A carton clamp hangs from a robot's tool flange by one plate. That plate is yours; 500 a year.

Datum: tool axis at the flange's face, Z up, mm.

- Flange above: Ø160, with an Ø80 recess free to 6 deep, six M10 threads on Ø125 at 30° and every 60° on, and a Ø10 dowel at X 62.5 that stands 10 proud.
- Two beams below, 44.45 wide and parallel to Y at X ±90. Each has two M10 threads at Y ±61. One has a Ø10 dowel at X 90, Y 30, the other at X −90, Y −30; these place the beams, which must stand square.
- A hose clamp with an M8 stud goes on top at X 100, Y 0.

Clamp and cartons weigh 110 kg; take 2.2 kN downward in motion. The plate counts toward the robot's payload. Customers unbolt it at the flange to change grippers.

The plate spreads the flange's bolt circle to two beams, so it need be no larger than both: 224 × 150, flush with the beams' outer edges.

It is 6061, milled from sawn plate in one set-up. Face, spigot and every hole then share one datum, which keeps the clamp square to the tool axis.

At 19 thick it is set by its screws and stiffness, not by stress. Half of 2.2 kN on the 36 between the nearest flange screws and a beam gives 40 N m. Across 150 less two screw holes that is 5 MPa.

A spigot of Ø79.92, 5 high, centres the plate by hand. The flange's dowel enters a 10.3 hole and only sets the angle; the beams' dowels get reamed 10 mm holes. One dowel places a beam but lets it turn 0.3° in its 11 mm screw holes, so both beams are set with a square before their screws are tightened.

Flange screws go in from below, and their heads clear the beams by more than 5. Beam screws go in from above, outside the flange, so the clamp comes off whole.

CAD program (CadQuery, mm):

```python
"""Gripper plate."""

import cadquery as cq

LEAD_IN = 0.8
SLIP = 0.04
CLEARANCE = {4: 4.5, 5: 5.5, 6: 6.6, 8: 9, 10: 11, 12: 13.5, 16: 17.5, 20: 22, 24: 26}
DOWEL = 10
DOWEL_HOLE = 10.3
SPIGOT = 5
TOOL_RECESS = 80
TOOL_CIRCLE = 125
MAIN_BEAM_X = 90
ADAPTER = (224, 150)
ADAPTER_THICK = 19

BEAM_BOLTS_Y = 61
BEAM_DOWEL_Y = 30
CONDUIT_X = 100
BEAM_DOWELS = [(way * MAIN_BEAM_X, way * BEAM_DOWEL_Y) for way in (1, -1)]

top = cq.Workplane("XY")

spigot = (
    cq.Workplane("XY")
    .circle(TOOL_RECESS / 2 - SLIP)
    .extrude(SPIGOT)
    .faces(">Z")
    .edges()
    .chamfer(LEAD_IN)
)

# Blind hole for the tool pin, with its drill point
r, full = DOWEL_HOLE / 2, 11 + 0.5
pin_hole = (
    cq.Workplane("XZ")
    .polyline([(0, -full - 0.3 * DOWEL_HOLE), (r, -full), (r, 0.5), (0, 0.5)])
    .close()
    .revolve(360, (0, 0, 0), (0, 1, 0))
    .translate((TOOL_CIRCLE / 2, 0, 0))
)

plate = (
    cq.Workplane("XY")
    .rect(*ADAPTER)
    .extrude(-ADAPTER_THICK)
    # Tool bolts
    .copyWorkplane(top)
    .polarArray(TOOL_CIRCLE / 2, 30, 360, 6)
    .hole(CLEARANCE[10])
    # Beam bolts
    .copyWorkplane(top)
    .rarray(2 * MAIN_BEAM_X, 2 * BEAM_BOLTS_Y, 2, 2)
    .hole(CLEARANCE[10])
    # Beam dowels, reamed H7
    .copyWorkplane(top)
    .pushPoints(BEAM_DOWELS)
    .cskHole(DOWEL, DOWEL + 1, 90)
    # Conduit, tapped M8
    .copyWorkplane(top)
    .pushPoints([(CONDUIT_X, 0)])
    .hole(8)
    .cut(pin_hole)
    .union(spigot)
)

result = plate
```
